This is the right arm of a toy robot that grips block models. Its mirror partner closes from the other side.

Zero is the pivot, with the front toward -y and the partner toward +x. The pivot post is 7.9 mm at its foot. The arm sits on a shoulder, with 10.35 mm of height above it. A single-start worm of module 1, 20 mm pitch diameter, runs along y at x = +30; at rest a thread crest faces the pivot. The ratio is 40:1. The arm leaves its housing through a slot in the wall at x = -5, from y = -23 to +23. From rest it swings 28° inward and 100° outward. Fully closed, it must lie flat along a 20 mm block centred on x = +30, from 80 to 110 mm ahead.

The push on a model is up to 2.7 N, 80 mm ahead. Children plug in 8 mm pegs, 4.4 mm long, from above or below. 60,000 a year.

The ratio makes a 40-tooth gear, and I mould it in one with the arm, in ABS. A tooth gap faces the worm's crest at rest.

The slot sets the first crank. The beam starts at 53.5° outward, so 28° of closing brings its front edge to 22.3 mm, just short of the slot's end. The second length turns back in. The third points 28° outward, so it stands straight ahead when closed and lies flat on the block.

The section is 10.2 x 10 mm. Ten millimetres hold two pegs end to end, so each of the five holes grips from either face, over about 2 mm. The rest is cored from below, with 1.5 mm walls and a 1.8 mm top.

The weakest place is beside a hole, where about 1 mm is left on each side. At the first hole 2.7 N gives 2.7 x 48 / 85 = 1.5 MPa.

The model, in CadQuery:

```python
"""Right arm. Its teeth stand half a pitch on, since it meets the worm half a turn later."""

from math import acos, cos, pi, radians, sin, tan
import cadquery as cq

SOCKET_D = 8  # building hole
SOCKET_BOSS_D = 10.4
LAND, LEAD_IN = 2.8, 2  # length over which they grip, and the angle that leads to it
MODULE = 1
PRESSURE_ANGLE = 20
DRAFT = 0.6
WALL = 1.5
CORNER_R = 0.8
SIDES = (1, -1)  # a tooth's two flanks
ARM_TEETH = 40
ARM_W, ARM_H = 10.2, 10
ARM_LENGTHS = [(50, 53.5), (49.7, -19.3), (31.6, 28)]  # each with its angle outward from straight ahead
ARM_HOLES = [(0, 35), (1, 20), (1, 40), (2, 11.6), (2, 31.6)]  # which length, and how far along it
PIVOT_D = 7.9


def polar(radius, angle, z=0):
    return cq.Vector(radius * cos(angle), radius * sin(angle), z)


def frustum(radius, height, draft, at=(0, 0, 0), seam=ARM_LENGTHS[0][1] - 90):
    """A round solid standing on z = 0, narrowing by the draft; its seam points at the given angle."""
    cone = cq.Solid.makeCone(radius, radius - height * tan(radians(draft)), height)
    return cone.moved(cq.Location(cq.Vector(at), cq.Vector(0, 0, 1), seam))


def flank(module, teeth, backlash=0):
    """An involute flank from root to tip, as points (radius, half the tooth's angle)."""
    pressure, pitch = radians(PRESSURE_ANGLE), module * teeth / 2
    base, root, tip = pitch * cos(pressure), pitch - module * 1.25, pitch + module
    involute = lambda angle: tan(angle) - angle
    half = (pi / 2 - backlash / module) / teeth + involute(pressure)
    return [(r, half - involute(acos(min(base / r, 1)))) for r in (root, (root + tip) / 2, tip)]


def gear(side, teeth, phase=0):
    """A drafted gear from one flank; a tooth points along x, turned by phase pitches."""
    root, tip = side[0][0], side[-1][0]
    tooth = frustum(tip, ARM_H, DRAFT)
    for way in SIDES:
        arc = cq.Edge.makeThreePointArc(*[polar(r, way * half) for r, half in side])
        tooth = tooth.intersect(frustum(arc.radius(), ARM_H, DRAFT, arc.arcCenter()))
    turns = [(k + phase) * 360 / teeth for k in range(teeth)]
    ring = [tooth.moved(cq.Location(cq.Vector(), cq.Vector(0, 0, 1), turn)) for turn in turns]
    return frustum(root, ARM_H, DRAFT).fuse(*ring)


def arm_point(index, along, aside=0):
    """A point of the left arm, from its pivot: along one of its lengths, and aside of it."""
    way = lambda k, turn=0: polar(1, radians(ARM_LENGTHS[k][1] - 90 + turn))
    start = sum((way(k) * ARM_LENGTHS[k][0] for k in range(index)), cq.Vector())
    return start + way(index) * along + way(index, 90) * aside


def beam(width, height, draft):
    """The arm's cranked beam, from the pivot to round its last hole, narrowing by the draft."""
    sections = []
    for z in (0, height):
        inset = z * tan(radians(draft))
        half = width / 2 - inset
        point = lambda *place: arm_point(*place).toTuple()[:2]

        def bend(k, side):
            """Where the rounding of a corner begins and ends."""
            turn = radians(ARM_LENGTHS[k][1] - ARM_LENGTHS[k - 1][1])
            outer_radius = width / 2 if k == 1 else 1.5
            radius = outer_radius - inset if side * turn < 0 else 0.6 + inset
            reach = side * half * tan(turn / 2) + radius * tan(abs(turn) / 2)
            return point(k - 1, ARM_LENGTHS[k - 1][0] - reach, side * half), point(k, reach, side * half)

        end = ARM_LENGTHS[2][0]
        outline = cq.Workplane("XY", origin=(0, 0, z)).moveTo(*point(0, 0, -half))
        for k in (1, 2):
            first, last = bend(k, -1)
            outline = outline.lineTo(*first).tangentArcPoint(last, relative=False)
        outline = outline.lineTo(*point(2, end, -half)).threePointArc(point(2, end + half, 0), point(2, end, half))
        for k in (2, 1):
            first, last = bend(k, 1)
            outline = outline.lineTo(*last).tangentArcPoint(first, relative=False)
        sections.append(outline.lineTo(*point(0, 0, half)).close().val())
    return cq.Solid.makeLoft(sections, True)


def pockets(holes, depth):
    """The drafted cores that hollow the arm from below, with their corners rounded."""
    bosses = [frustum(SOCKET_BOSS_D / 2 + 0.3, depth, -DRAFT, at, seam=20) for at in [cq.Vector(), *holes]]
    inner = beam(ARM_W - 2 * WALL, depth, DRAFT).cut(*bosses)
    around = frustum(MODULE * ARM_TEETH / 2 - 3, depth, DRAFT).cut(beam(ARM_W, depth, -DRAFT)).cut(bosses[0])
    bends = [arm_point(k, 0) + cq.Vector(0, 0, depth / 2) for k in (1, 2)]

    def sharp(edge):
        """The floor's edges and the upright ones, but for those where the beam's bends run out."""
        center = edge.Center()
        if center.z > depth - 0.1:
            return True
        return center.z > 0.1 and all((center - bend).Length > 5.5 for bend in bends)

    cores = inner.Solids() + around.Solids()
    return [core.fillet(CORNER_R, [edge for edge in core.Edges() if sharp(edge)]) for core in cores]


def arm(phase):
    """A cranked arm in one with its gear, pivot on z; phase turns the teeth, in pitches."""
    holes = [arm_point(*hole) for hole in ARM_HOLES]
    part = cq.Workplane(obj=gear(flank(MODULE, ARM_TEETH, 0.05), ARM_TEETH, phase))
    part = part.union(cq.Workplane(obj=beam(ARM_W, ARM_H, DRAFT)))
    for core in pockets(holes, ARM_H - 1.8):  # cored from below
        part = part.cut(cq.Workplane(obj=core))
    pivot = frustum((PIVOT_D + 0.05) / 2 + ARM_H * tan(radians(DRAFT)), ARM_H, DRAFT)
    part = part.cut(cq.Workplane(obj=pivot))

    # A socket narrows from both faces to a straight stretch, to grip
    lead = ARM_H / 2 - LAND
    mouth = SOCKET_D / 2 + lead * tan(radians(LEAD_IN))
    socket = (
        cq.Workplane("XZ")
        .polyline([(0, 0), (mouth, 0), (SOCKET_D / 2, lead), (SOCKET_D / 2, ARM_H - lead), (mouth, ARM_H), (0, ARM_H)])
        .close()
        .revolve(360, (0, 0, 0), (0, 1, 0))
    )
    for hole in holes:
        part = part.cut(socket.translate(hole))
    return part


result = arm(0.5).mirror("YZ")
```
